- Joins a soft pump tube to a reagent hose through the wall of a cassette block. Each instrument has 16, so 4,800 are needed a year.
- Datum: the outer face of the wall, which is 4 mm thick with a 4.0 mm hole. The wall is polypropylene.
- Hose side: the hole opens into a 5.5 mm counterbore, 6 mm deep. Nothing but the hose may stand out of it. Hose: silicone, 3 mm outside, 1.5 bore.
- Pump side: an open recess. Pump tube: silicone, 3 mm outside, 1.1 bore.
- Neighbouring connectors stand 9 mm apart.
- The stretched pump tube pulls with about 1 N toward the pump. Users tug the hose the other way.
- Flow: up to 72 µl/s, without leaks.
- It touches the reagent: water, ethanol and repeated autoclaving at 121 °C.

At 4,800 a year a small mould pays, and medical polypropylene stands ethanol and 121 °C. The connector is one turned shape, 16 mm long, with a barb at each end.

- **Hold in the wall:** a 4.08 mm shank presses into the 4.0 mm hole, and a 4.3 mm ring near its end bites against a tug on the hose. The 5 mm flange takes the pull of the pump tube.
- **Barbs:** crests of 1.94 and 1.44 mm stretch both tubes to 1.3 times their bore. The hose barb and flange together are 6 mm high, just the depth of the counterbore.
- **Bore:** 0.54 mm through the pump barb, which leaves a 0.33 mm wall at its 1.2 mm neck; a 1 mm bore would leave 0.1. At 72 µl/s through 0.23 mm² the liquid moves at 0.3 m/s.
- **Moulding:** the bore only widens toward the hose end, so one stepped core pin pulls out there. The mould parts along the axis to free the barbs.

CAD program (CadQuery, mm):

```python
"""Connector."""

import cadquery as cq

port_d = 4
barb = [(0.8, 0), (0.8, 2), (0.97, 2), (0.75, 5)]  # crest 1.3 x the hose's bore of 1.5
pump_barb = [(0.6, 0), (0.6, 4), (0.72, 4), (0.52, 6)]  # crest 1.3 x the pump tube's bore
shank_l = 4
shank_ring = 0.15


def barbed_shank(end):
    """Flange, press shank with a biting ring, and the barb that follows it."""
    seat = port_d / 2
    return [(2.5, -1), (2.5, 0), (seat + 0.04, 0), (seat + 0.04, 3), (seat + shank_ring, 3), (seat - 0.2, shank_l), *[(r, shank_l + z) for r, z in end]]


profile = [(0.5, -6), *[(r, -1 - z) for r, z in barb[::-1]], *barbed_shank(pump_barb),
           (0.27, shank_l + pump_barb[-1][1]), (0.27, shank_l), (0.45, shank_l - 1)]

result = cq.Workplane("XZ").polyline(profile).close().revolve(360, (0, 0, 0), (0, 1, 0))
```
